- Closes the rear end of an air cylinder, feeds air, traps it for end cushioning, and bolts to a machine. 6,000 a year.
- Datum: barrel's end face, outward positive.
- Barrel: 50 bore; four M8 threads on a 46.5 square. O-ring 47.5x1.5 seals the bore.
- Piston stops 6 inside the barrel. Its 24 mm boss then reaches 20 outward, tapering over the last 4.
- Cushion seal 24x32x4.6 round the boss.
- Screws: M8, heads 13 across and 24 long, which also take the machine's screws.
- Machine: pilot 40 d11, at most 4 high; flat face 31 out.
- One side carries a G1/4 port and a needle: body 7.9, thread M5x0.5, tip 21.5 deep, retainer 11x3.8.
- Switches, 6.2 round, slide past at x ±28, y ±12.
- Up to 10 bar supply, 22 bar peaks in the cushion.

Port, pocket, needle and four deep screw holes in one block, 6,000 times a year, call for a die casting in A380, machined on the fits. The spigot is 49.9 across and 6 long, so its end is the piston's stop. Its O-ring groove, 47.6 across, squeezes the ring by 20%.

The pocket narrows with 2° of draft. Just behind the cushion seal it is 26.4 across, 1.2 clear of the boss, so its rim backs the seal against the trapped pressure. A 2 mm hole leads that air to the needle, and an 8 mm passage joins the port to the pocket.

The port sits 7.5 off centre to leave room for the needle. Its face has no draft, because the fitting seals there; the other three sides have 1°. Pockets up to 24 deep from the outer face leave a skin of about 2.5. The screws seat 6.5 from the barrel, which puts their heads 0.5 below the mounting face. Flutes clear the switches.

The model, in CadQuery:

```python
"""Rear cover.

Built with z running outward from the barrel's end face; the last line mirrors it, so the finished part's outward side is -z.
"""

from math import radians, tan
import cadquery as cq

BORE = 50
SQUARE = 65
BOLT_SQUARE = 46.5
PILOT_D = 39.9
COVER_PILOT_L = 4
PORT_D = 13.16
PORT_DEPTH = 12.5
PORT_MOUTH = 13.8
HALF = SQUARE / 2
EDGE = 0.3
CORNER_R, RIB_HALF, FLUTE_EDGE = 8, 9.3, 17
FLUTE_FLOOR, FLUTE_FROM, FLUTE_TO, FLUTE_R = 24.5, 8, 14.9, 3.3  # clears the sensor slot all round
WEB_X = 26
SLOT_X = 28
SLOT_Y = 12
COVER_L, PORT_X, PORT_Z, NEEDLE_X, NEEDLE_Z = 31, -7.5, 15.5, 10, 9
COVER_EDGE = 0.5
DRAFT = 1  # on three sides; the port face stays square, as the fittings seal on it
CORE_DRAFT, CAST_FILLET = 2, 0.6
SPIGOT_D, SPIGOT_L = 49.9, 6
RING_GROOVE = (47.6, -4, -2)  # diameter, from, to
CUSHION_GROOVE = (32, -4, 1)
POCKET_D, POCKET_END = 27, 32.5  # its rim backs the cushion seal close to the boss
POCKET_MOUTH = 29.5  # leaves the seal's lip room to lift
PORT_CORE, PORT_CORE_L, PASSAGE_D, PASSAGE_L = 11.8, 15, 8, 28
BLEED_D, BLEED_Y = 2, -17
HEAD_HOLE, SCREW_HOLE, SCREW_SEAT = 13.5, 8.4, 6.5
HUB_D, SKIN, SCREW_BOSS_D, FLUTE_WALL_D, CAST_RIB, CORING_R = 41.2, 2.5, 16.4, 10.8, 2.5, 1.6
CORING_L, CORING_OVER_PORT, CORING_OVER_NEEDLE, PAD_RIB_X = 24, 7, 15, -1
SPIGOT_CORING = (35.5, 44.5, 4)  # inner and outer diameter, floor
PAD_CORES = [(20, 3.4, 225, 35, 7), (20, 3.4, 276, 5, 9), (26.45, 2, 233, 45, 6)]  # radius, width, angle, arc, depth
PAD_PIN_AT, PAD_PIN_D, PAD_PIN_L = (3.2, -25), 3.2, 6  # between port and needle
RETAINER_D = 11
RETAINER_Z = -4
NEEDLE_MOUTH = 11.4
GLAND_D, GLAND_L, CHAMBER_D, CHAMBER_L, SEAT_D = 8, 10.5, 4.5, 19.5, 2.5
GLAND_MOUTH, GLAND_LEAD = 9.2, 60  # lead-in for the O-ring
NEEDLE_THREAD = 5
NEEDLE_TAP = 16.5
CORNERS = [(x * BOLT_SQUARE / 2, y * BOLT_SQUARE / 2) for x, y in ((1, 1), (-1, 1), (-1, -1), (1, -1))]


def stub(d, root, end, bevel=0.5):
    """Profile of a pilot or spigot, from its chamfered end to its root."""
    return [(d - 2 * bevel, end), (d, end - bevel if end > root else end + bevel), (d, root)]


SPIGOT = stub(SPIGOT_D, 0, -SPIGOT_L)
COVER_PILOT = stub(PILOT_D, COVER_L, COVER_L + COVER_PILOT_L)


def turned(profile, arc=360):
    """The solid of a closed profile of diameters and heights, revolved about z."""
    return (
        cq.Workplane("XZ")
        .polyline([(d / 2, z) for d, z in profile])
        .close()
        .revolve(arc, (0, 0, 0), (0, 1, 0))
    )


def to_axis(profile, arc=360):
    """The solid between a profile and the axis."""
    return turned([(0, profile[0][1]), *profile, (0, profile[-1][1])], arc)


def band(d, start, end, other_d):
    """A groove or plain ring between two diameters."""
    return turned([(d, start), (other_d, start), (other_d, end), (d, end)])


def port_face(x, z, depth=0):
    """A workplane on the face that carries the ports, or at a depth below it, z pointing out of it."""
    return cq.Workplane("XZ", origin=(x, depth - HALF, z))


def body_outline():
    """Square with two flutes a side, through which sensors slide into the barrel; it runs on past the port face."""
    flute = [(HALF, RIB_HALF, 1.5), (FLUTE_FLOOR, FLUTE_FROM, FLUTE_R), (FLUTE_FLOOR, FLUTE_TO, FLUTE_R), (HALF, FLUTE_EDGE, 5.5)]
    side = [*[(x, -y, r) for x, y, r in flute[::-1]], *flute, (HALF, HALF, CORNER_R)]
    right = [(HALF, -SQUARE), *[(x, y) for x, y, r in side]]
    left = [(-x, y) for x, y in right[::-1]]
    outline = cq.Wire.makePolygon([cq.Vector(x, y, 0) for x, y in right + left], close=True)
    for x, y, r in side:
        pair = [v for v in outline.Vertices() if abs(abs(v.X) - x) < 1e-4 and abs(v.Y - y) < 1e-4]
        outline = outline.fillet2D(r, pair)
    return outline


def corings():
    """The pockets between a cover's hub, skin, screw bosses and ribs."""
    return (
        cq.Sketch()
        .rect(SQUARE - 2 * SKIN, SQUARE - 2 * SKIN)
        .rarray(2 * SLOT_X, 2 * SLOT_Y, 2, 2)
        .circle(FLUTE_WALL_D / 2, mode="s")
        .reset()
        .circle(HUB_D / 2, mode="s")
        .push(CORNERS)
        .circle(SCREW_BOSS_D / 2, mode="s")
        .reset()
        .rect(2 * SQUARE, CAST_RIB, 45, mode="s")
        .rect(2 * SQUARE, CAST_RIB, -45, mode="s")
        .push([(PAD_RIB_X, -HALF)])
        .rect(CAST_RIB, SQUARE, mode="s")
        .reset()
        .rarray(SQUARE, SQUARE, 2, 2)
        .rect(SQUARE - 2 * WEB_X, SQUARE - 2 * SLOT_Y, mode="s")
        .reset()
        .clean()
    )


def cover_block():
    """The drafted block of a cover, cored from its outer face."""
    block = (
        cq.Workplane("XY")
        .add(body_outline())
        .toPending()
        .extrude(-COVER_L, taper=DRAFT)
        .translate((0, 0, COVER_L))
        .cut(port_face(0, 0).rect(2 * SQUARE, 4 * COVER_L).extrude(SQUARE))
    )
    block = block.faces("<Y").edges("not |X").fillet(CORNER_R)
    block = block.faces("<Z").edges().chamfer(EDGE)
    block = block.faces(">Z").edges().chamfer(COVER_EDGE)
    for face in corings():
        x, y, _ = face.Center().toTuple()
        depth = CORING_L if y > -HUB_D / 4 else CORING_OVER_PORT if x < 0 else CORING_OVER_NEEDLE
        rounded = face.outerWire().offset2D(-CORING_R)[0].offset2D(CORING_R)[0]
        pocket = (
            cq.Workplane("XY")
            .add(rounded)
            .toPending()
            .extrude(-depth, taper=CORE_DRAFT)
            .faces("<Z")
            .edges()
            .fillet(CAST_FILLET)
            .translate((0, 0, COVER_L))
        )
        block = block.cut(pocket)
    pin = (
        cq.Workplane("XY", origin=(*PAD_PIN_AT, COVER_L - CORING_OVER_NEEDLE))
        .circle(PAD_PIN_D / 2)
        .extrude(-PAD_PIN_L, taper=CORE_DRAFT)
        .faces("<Z")
        .edges()
        .fillet(CAST_FILLET)
    )
    return block.cut(pin)


def cored(inner, outer, floor):
    """A round hollow that is cored from the barrel's side, with draft and a filleted floor."""
    mouth = -SPIGOT_L - 1
    lean = (floor - mouth) * tan(radians(CORE_DRAFT))
    hollow = turned([(inner, mouth), (outer, mouth), (outer - 2 * lean, floor),
                     (inner + 2 * lean if inner else 0, floor)])
    return hollow.faces(">Z").edges().fillet(CAST_FILLET)


def pad_core(radius, width, angle, arc, depth):
    """A curved slot, hidden by the barrel, that thins the pad round port and needle."""
    mouth = -SPIGOT_L - 1
    wide, narrow = [width - 2 * z * tan(radians(CORE_DRAFT)) for z in (mouth, depth)]
    z_axis = (0, 0, 0), (0, 0, 1)
    channel = turned([(2 * radius - wide, mouth), (2 * radius + wide, mouth),
                      (2 * radius + narrow, depth), (2 * radius - narrow, depth)], arc)
    round_end = to_axis([(wide, mouth), (narrow, depth)], 180)
    return (
        channel.rotate(*z_axis, angle)
        .union(round_end.translate((radius, 0, 0)).rotate(*z_axis, angle + arc))
        .union(round_end.translate((-radius, 0, 0)).rotate(*z_axis, angle + 180))
        .faces(">Z")
        .edges("%CIRCLE")
        .fillet(CAST_FILLET)
    )


def cover():
    """The whole cover, before it is mirrored: block, spigot, pilot, cushion pocket, port, needle seat and screw holes."""
    part = (
        cover_block()
        .union(to_axis(SPIGOT))
        .union(to_axis(COVER_PILOT))
        .cut(band(*RING_GROOVE, BORE))
        .cut(cored(0, POCKET_D, POCKET_END))
        .cut(cored(0, POCKET_MOUTH, 0))
        .cut(cored(*SPIGOT_CORING))
    )
    for sizes in PAD_CORES:
        part = part.cut(pad_core(*sizes))
    part = part.cut(band(*CUSHION_GROOVE, 0))

    part = (
        part.copyWorkplane(cq.Workplane("XY", origin=(0, 0, COVER_L)))
        .pushPoints(CORNERS)
        .cboreHole(SCREW_HOLE, HEAD_HOLE, COVER_L - SCREW_SEAT)
        .pushPoints(CORNERS)
        .cskHole(HEAD_HOLE, HEAD_HOLE + 2 * EDGE, 90, depth=1)
    )

    part = (
        part.copyWorkplane(port_face(PORT_X, PORT_Z))
        .pushPoints([(0, 0)])
        .cskHole(PORT_D, PORT_MOUTH, 90, depth=PORT_DEPTH)
    )
    for d, depth in (PORT_CORE, PORT_CORE_L), (PASSAGE_D, PASSAGE_L):
        part = part.pushPoints([(0, 0)]).hole(d, depth)

    part = (
        part.copyWorkplane(port_face(NEEDLE_X, NEEDLE_Z))
        .pushPoints([(0, 0)])
        .cskHole(RETAINER_D, NEEDLE_MOUTH, 90, depth=-RETAINER_Z)
        .copyWorkplane(port_face(NEEDLE_X, NEEDLE_Z, -RETAINER_Z))
        .pushPoints([(0, 0)])
        .cskHole(GLAND_D, GLAND_MOUTH, GLAND_LEAD, depth=GLAND_L + RETAINER_Z)
        .copyWorkplane(port_face(NEEDLE_X, NEEDLE_Z))
    )
    for d, depth in (NEEDLE_THREAD, NEEDLE_TAP), (CHAMBER_D, CHAMBER_L), (SEAT_D, PASSAGE_L):
        part = part.pushPoints([(0, 0)]).hole(d, depth)

    # leads the trapped air to the needle
    bleed = (
        cq.Workplane("XY", origin=(NEEDLE_X, BLEED_Y, -SPIGOT_L))
        .circle(BLEED_D / 2)
        .extrude(SPIGOT_L + NEEDLE_Z)
    )
    return part.cut(bleed)


result = cover().mirror("XY")
```
